One side of a robot's shell has to close the gap between deck and floor, and is lowered from above with the rest of the shell over wheels' arms already fitted. In plan from the robot's centre, the deck's edge and the shell's foot start 452 and 437 mm behind, run 212 mm out, bulge to 272 mm between ±80 mm and return by ±167 mm, and at the front the deck turns in from 212 mm out at 455 mm ahead to 188 mm out at 506 mm; the foot is 120 mm up, on the floor up to 205 mm ahead and behind and with no floor under it beyond, until a chin, rising from 180 to 240 mm, replaces it 385 mm ahead, the deck's edge at 246.5 mm, or 212 mm on the bulge, and climbing from the front corner to 260.4 mm at its front end. The tail's edge is upright from the deck down to 170 mm, then slopes forward to the foot. At ±312.5 mm the arms pass through, 92 mm wide and rising to 210 mm at full bump, and the tyres stay beyond 263 mm out; mud and stones hit it, and 200 are needed a year.

All the edges join up with flat facets, so the skirt is one 1.5 mm DC01 sheet, laser cut with five bends: four round the bulge and one at the front corner. One sheet saves five upright weld seams that would need grinding. It is welded under the deck's edge and powder coated with the shell.

The tyres run outside it, at least 51 mm away, so the arches have to clear only the arms. They are 128 mm wide, 18 mm more than the arm on each side, and their top is at 226 mm, 16 mm above the arm at full bump. Their upper corners have 36 mm radii.

Both arches are open at the bottom edge. That lets the finished shell come down over the fitted arms and lift off again for repair.

CAD program (FreeCAD, mm):

```python
"""Right skirt."""

import FreeCAD as App
import Part
from FreeCAD import Vector
from math import atan2, degrees, radians, sin, tan

SKIN = 1.5
DECK_Z, SILL_Z = 280, 120
DECK_X, SIDE_X, BULGE_X = 154, 212, 272
SHOULDER_ANGLE = 30
BULGE_ROOT_Y, BULGE_Y = 167, 80
ARCH_W, ARCH_TOP_Z, ARCH_R = 128, 226, 36
NOSE_Y, NOSE_X, NOSE_LOW_X, NOSE_LOW_Z = 506, 188, 161, 222
CORNER_Y, CORNER_LOW_Z, CHIN_ANGLE = 455, 224, 32
FRONT_Y, FRONT_X, CHEEK_Y = 452, 200, 385
TAIL_Y, TAIL_KNEE_Z, TAIL_FOOT_Y = -452, 170, -437
WHEELBASE = 625


def normal_of(facet):
    return sum((a.cross(b) for a, b in edges_of(facet)), Vector()).normalize()


def edges_of(facet):
    return list(zip(facet, facet[1:] + facet[:1]))


def fold_angle(edge, facet, other):
    """How far the skin turns at this edge if the other facet has it too: positive over a ridge, negative in a valley."""
    if any((edge[0] - b).Length + (edge[1] - a).Length < 1e-3 for a, b in edges_of(other)):
        n, m = normal_of(facet), normal_of(other)
        return atan2(n.cross(m).dot((edge[1] - edge[0]).normalize()), n.dot(m))


def flat_of(facet, bent_to, under, thickness, radius):
    """Corners of a facet's flat part: it stops short of its bends, and butts beneath the facets that lap over it."""
    lines = []
    for edge in edges_of(facet):
        bends = [a for other in bent_to if (a := fold_angle(edge, facet, other))]
        laps = [a for other in under if (a := fold_angle(edge, facet, other))]
        back = sum((radius + thickness * (a > 0)) * tan(abs(a) / 2) for a in bends) + sum(thickness * sin(a) + 0.02 for a in laps if a > 0)
        along = (edge[1] - edge[0]).normalize()
        inward = normal_of(facet).cross(along)
        lines.append((edge[0] + inward * back, along, inward))
    return [p + u * ((q - p).dot(m) / u.dot(m)) for (p, u, _), (q, _, m) in zip(lines[-1:] + lines, lines)]


def face_of(points):
    return Part.Face(Part.makePolygon(points + points[:1]))


def folded(facets, under=(), thickness=SKIN):
    """One sheet, bent at a radius of its thickness. Each facet lists its outer corners, anticlockwise as seen from outside."""
    flats = [flat_of(f, [g for g in facets if g is not f], under, thickness, thickness) for f in facets]
    pieces = []
    for k, (facet, flat) in enumerate(zip(facets, flats)):
        n = normal_of(facet)
        pieces.append(face_of(flat).extrude(n * -thickness))
        for edge, (a, b) in zip(edges_of(facet), edges_of(flat)):
            for other, other_flat in zip(facets[:k], flats):
                if angle := fold_angle(edge, facet, other):
                    along = (b - a).normalize()
                    d, c = next(e for e, whole in zip(edges_of(other_flat), edges_of(other)) if fold_angle(whole, other, facet))
                    a, b = a + along * max((c - a).dot(along), 0), b + along * min((d - b).dot(along), 0)
                    centre = a - n * (2 * thickness) if angle > 0 else a + n * thickness
                    section = face_of([a, b, b - n * thickness, a - n * thickness])
                    pieces.append(section.revolve(centre, along * angle, degrees(abs(angle))))
    return pieces[0].multiFuse(pieces[1:]).removeSplitter()


def on_shoulder(x, y):
    return Vector(x, y, DECK_Z - (x - DECK_X) * tan(radians(SHOULDER_ANGLE)))


def on_chin(x, y):
    rise = tan(radians(CHIN_ANGLE))
    flare = (CORNER_LOW_Z + rise * (NOSE_Y - CORNER_Y) - NOSE_LOW_Z) / (SIDE_X - NOSE_LOW_X)
    return Vector(x, y, NOSE_LOW_Z - rise * (NOSE_Y - y) + flare * (x - NOSE_LOW_X))


def on_sill(x, y):
    return Vector(x, y, SILL_Z)


SIDE_PLAN = [(SIDE_X, TAIL_Y), (SIDE_X, -BULGE_ROOT_Y), (BULGE_X, -BULGE_Y), (BULGE_X, BULGE_Y), (SIDE_X, BULGE_ROOT_Y), (SIDE_X, CORNER_Y), (NOSE_X, NOSE_Y)]
EAVE = [on_shoulder(*p) for p in SIDE_PLAN]
DECK_REAR, DECK_FRONT = on_shoulder(DECK_X, TAIL_Y), on_shoulder(DECK_X, NOSE_Y)
TAIL_KNEE, TAIL_FOOT = Vector(SIDE_X, TAIL_Y, TAIL_KNEE_Z), on_sill(SIDE_X, TAIL_FOOT_Y)
CHIN = [on_chin(*p) for p in [(NOSE_LOW_X, NOSE_Y), (NOSE_X, NOSE_Y), (SIDE_X, CORNER_Y), (SIDE_X, CHEEK_Y), (FRONT_X, FRONT_Y), (NOSE_LOW_X, FRONT_Y)]]
DECK = [[DECK_REAR, *EAVE, DECK_FRONT]]
SKIRT = [[EAVE[0], TAIL_KNEE, TAIL_FOOT, on_sill(*SIDE_PLAN[1]), EAVE[1]],
         *[[EAVE[k], on_sill(*SIDE_PLAN[k]), on_sill(*SIDE_PLAN[k + 1]), EAVE[k + 1]] for k in (1, 2, 3)],
         [EAVE[4], on_sill(*SIDE_PLAN[4]), on_sill(SIDE_X, CHEEK_Y), CHIN[3], CHIN[2], EAVE[5]],
         [EAVE[5], CHIN[2], CHIN[1], EAVE[6]]]
AXLES_Y = (-WHEELBASE / 2, WHEELBASE / 2)

skirt = folded(SKIRT, under=DECK)
for y in AXLES_Y:
    arch = Part.makeBox(SKIN, ARCH_W, 2 * (ARCH_TOP_Z - SILL_Z), Vector(SIDE_X - SKIN, y - ARCH_W / 2, 2 * SILL_Z - ARCH_TOP_Z))
    arch = arch.makeFillet(ARCH_R, [e for e in arch.Edges if e.BoundBox.XLength > SKIN / 2])
    skirt = skirt.cut(arch)

result = skirt.removeSplitter()
Part.show(result)
```
